- Carries the left end of a pool cleaner's lid, which swings 95 degrees.
- Datum: the lid's axis, at the outer face of the lid's cheek; x rearward, y outboard, z up.
- The cheek is 3.5 thick with a hole of 6.3 on the axis.
- Two bosses on the shell face down at z −17.5, for 3.5 screws, at (x, y) (−11.5, 13.5) and (−15, 23.5).
- The shell also has a fixed rib above the axis: its front face lies at x −2.8, and it starts at z 4 and goes up. It spans y 0.5 to 6.8.
- From z −17.5 up, a wall of the shell stands ahead of the axis. Near the cheek it lies at x −11.2 at its lower edge and −10.8 at the height of the rib; farther outboard it curves forward, past the bosses. Above the part hangs the shell's ledge, at z 8.9.
- Worst load: a 20 N push on the open lid's edge, 290 from the axis, against a stop 14 below the axis. That puts about 220 N on this end, rearward.
- The part must go in from below after the lid is in place, then move inboard by 4.
- Wet, chlorinated, sunlit. 20,000 a year.

The bosses lie well outboard of the axis, so 220 N on the pin would twist a plain bracket about its screws. I carry the plate on past the pin into a finger, which stands 0.2 ahead of the shell's rib and bears on it as soon as the lid is pushed. The rib then takes the push close to the axis, and the foot mainly holds the block up.

The pin is 6 across and stands 3.9 out of the plate, short enough to enter the cheek in the 4 mm of sideways travel. With the load 2.25 from the plate it bends at 220 × 2.25 / 21 = 24 MPa. PBT-GF30 bears that easily and takes up little water, so the pin keeps its fit.

The plate is 3.75 thick and 14.5 wide. A 2.5 foot spreads outboard to the two 3.8 holes. Pin, plate, finger and foot come as one moulding.

The part in OpenSCAD (millimetres):

```openscad
// Left hinge block, built about the brief's datum, but with outboard toward -y.

$fn = 96;
eps = 0.01;

WALL = 2.5;
DRAFT = 0.7;
CLEAR = 3.8;
DECK_Z = 188;
HINGE = [163, 203];
FLAP_HALF = 83;
HINGE_PIN = 6;
HINGE_SCREWS = [[151.5, 96.5], [148, 106.5]];
HINGE_SEAT = DECK_Z - WALL;
SADDLE = [160.2, 207];

side = -1;

foot = HINGE_SEAT - WALL - HINGE[1];
front = -10.7;
rear = 3.8;
top_front = -10.45;
top_rear = 3.55;
r = HINGE_PIN / 2;
finger = SADDLE[0] - 0.2 - HINGE[0];
shoulder = SADDLE[1] - 0.4 - HINGE[1];

// A side profile, drawn as (x, z), carried across the robot.
module across(half = 10) {
    rotate([90, 0, 0])
        linear_extrude(2 * half, center = true)
            children();
}

// The side view of the hinge block's plate and head, about the lid's axis.
module hinge_plate() {
    polygon([
        [front, foot], [rear, foot], [top_rear, 0],
        [3.4, 1], [1.2, 3.3], [finger, shoulder], [finger - 0.05, 8.3],
        [top_front + 0.1, 8.3], [top_front, 0]
    ]);
}

// The plate's thickness, drawn as (y, z): it leans inboard up to the pin, then narrows.
module plate_section() {
    top = 9;
    lean = top * tan(DRAFT);
    polygon([
        [side * 0.85, foot - eps], [side * 0.85, foot], [side * 0.6, 0],
        [side * (0.6 + lean), top], [side * (4.35 - lean), top],
        [side * 4.35, 0], [side * 4.6, foot], [side * 4.6, foot - eps]
    ]);
}

module plate() {
    intersection() {
        across() hinge_plate();
        rotate([90, 0, 90])
            linear_extrude(40, center = true)
                plate_section();
    }
}

module sole() {
    translate([0, 0, foot])
        linear_extrude(WALL)
            polygon([
                [front, side * 0.85], [rear, side * 0.85], [rear, side * 4.6],
                [-11, side * 27.5], [-19, side * 27.5], [-19, side * 20],
                [front - 4.5, side * 9]
            ]);
}

module pin() {
    rotate([-side * 90, 0, 0])
        rotate_extrude()
            polygon([[0, 2], [r, 2], [r, -2.9], [r - 0.4, -3.3], [0, -3.3]]);
}

difference() {
    union() {
        sole();
        plate();
        pin();
    }
    for (p = HINGE_SCREWS)
        translate([p[0] - HINGE[0], side * (p[1] - FLAP_HALF), foot - eps])
            cylinder(d = CLEAR, h = WALL + 2 * eps);
}
```
